Three of these connect a projector's top face to the arms of its ceiling mount. With the arm's pivot as x = 0 and the projector's face as z = 0, an M4 screw enters the projector at x = 60, and an M5 × 8 screw comes down through the arm at x = 32, using 3 mm of its length in washer and arm. The arm is a channel open downward, 18 mm wide inside; the underside of its web is at z = 22, its sides reach down to z = 16, and it ends at x = 49. The M4 screw must be reachable from above with the arm in place. One link may have to carry 50 N downward, as the projector's weight is off centre. It is used indoors, and 150,000 are needed a year.

Arm and projector are 22 mm apart in height, so the link is a Z: a top flange under the arm, an upright, and a foot on the projector. The foot points outward, past the arm's end, which leaves its M4 screw open to a screwdriver from above.

Width is 14 mm, 2 mm clear of the channel on each side. The M5 thread is tapped in a drawn collar, 5 mm long in all, so it uses all the screw that is left.

Thickness follows from bending at the M5 hole, where 9 mm of width remains. The lever is 28 mm, so 3 mm sheet sees 50 × 28 / (9 × 3² / 6) = 104 MPa, leaving out the collar. DC01 steel yields at 140 MPa or more. In 2 mm sheet it would be 233 MPa.

The upright's outer face is at x = 52.5, which keeps the M4 washer clear of the bend. The link is stamped, bent and powder coated.

The part in CadQuery (millimetres):

```python
"""End link."""

import cadquery as cq

case_h = 78
sheet_t = 2
wide_r = 2
link_t = 3
hub_z = 102
arm_reach = 60
link_w = 14
link_screw = 32
link_leg = 51
m4_hole = 4.5
collar_h = 2  # drawn below the 3 mm sheet, it makes the M5 thread 5 long

top, foot, x = hub_z - sheet_t - link_t / 2 - case_h, link_t / 2, link_leg
x0, x1 = link_screw - 9, arm_reach + 8
height = top + foot
outer_r = wide_r + link_t

link = (
    cq.Workplane("XZ")
    .moveTo(x0, height)
    .lineTo(x + foot - outer_r, height)
    .tangentArcPoint((outer_r, -outer_r))
    .lineTo(x + foot, link_t + wide_r)
    .tangentArcPoint((wide_r, -wide_r))
    .lineTo(x1, link_t)
    .lineTo(x1, 0)
    .lineTo(x - foot + outer_r, 0)
    .tangentArcPoint((-outer_r, outer_r))
    .lineTo(x - foot, height - link_t - wide_r)
    .tangentArcPoint((-wide_r, wide_r))
    .lineTo(x0, height - link_t)
    .close()
    .extrude(link_w / 2, both=True)
)

outline = (
    cq.Workplane("XY", origin=((x0 + x1) / 2, 0, 0))
    .box(x1 - x0, link_w, height, centered=(True, True, False))
    .edges("|Z")
    .fillet(5)
)
link = link.intersect(outline)

collar = (
    cq.Workplane("XY", origin=(link_screw, 0, height - link_t - collar_h))
    .circle((5 + link_t) / 2)
    .extrude(collar_h)
)
thread = (
    cq.Workplane("XY", origin=(link_screw, 0, height - link_t - collar_h))
    .circle(5 / 2)
    .extrude(link_t + collar_h)
)
screw_hole = cq.Workplane("XY", origin=(arm_reach, 0, 0)).circle(m4_hole / 2).extrude(link_t)

result = link.union(collar).cut(thread).cut(screw_hole)
```
